Six microplates stand in a tray, three across and two deep. You are designing the wall that keeps them in place, between the tray's floor and a rim with the handles.

From the tray's centre:
- The floor is 286 x 272 mm and 12 thick, with corners of radius 3. It has M4 threads at 136 to each side and 119 to front and rear. Long screws come down from the rim through the wall.
- The rim is 8 thick, with the same outline.
- A plate is 85.48 across, 127.76 deep and 44 high, and may be 0.5 oversize each way. Its corners have a radius of 3.18.

Fingers need 25 under the rim's handles, above the bench deck that the floor lies on. At least 15 of each plate must stand above the rim. The user wants to see from the side whether a plate sits badly or has spilled. Loaded, the tray weighs about 3 kg. We sell 120 machines a year.

Seeing the plates from the side calls for a clear wall, so it is acrylic. A laser cuts it as one closed frame and leaves the edges clear, with no joints to glue.

Three oversize plates take 257.94 across and two take 256.52 in depth. The opening is 258.2 x 256.8, so even those drop in with about 0.3 to spare. Its corners have a radius of 2, smaller than the plates', so the plates don't catch there.

The side walls are then 13.9 thick and take the four 4.5 screw holes in their middle. Front and rear walls are 7.6 and carry no screws.

The height is 18. Handles on the rim stand 30 above the deck, and 44 - 18 - 8 = 18 of each plate stays free to grip. The holes are drilled in a jig, because a laser's cut tapers in sheet this thick. The opening tapers too, and a few tenths would use up what the oversize plates have to spare. So the drawing must give 258.2 x 256.8 as the opening's least size, measured at the narrow end of the cut; the other end may be wider.

The model, in OpenSCAD:

```openscad
// Tray wall.

$fn = 96;

TRAY = [286, 272];
NEST = [258.2, 256.8];
LAYERS = [12, 18, 8];
CLEAR = 4.5;
TRAY_SCREWS = [TRAY[0] - 14, TRAY[1] - 34];
eps = 0.01;

module rectangle(size, r) {
    offset(r = r)
        square([size[0] - 2 * r, size[1] - 2 * r], center = true);
}

difference() {
    linear_extrude(height = LAYERS[1])
        rectangle(TRAY, 3);

    translate([0, 0, -eps])
        linear_extrude(height = LAYERS[1] + 2 * eps)
            rectangle(NEST, 2);

    for (i = [-1, 1], j = [-1, 1])
        translate([i * TRAY_SCREWS[0] / 2, j * TRAY_SCREWS[1] / 2, -eps])
            cylinder(d = CLEAR, h = LAYERS[1] + 2 * eps);
}
```
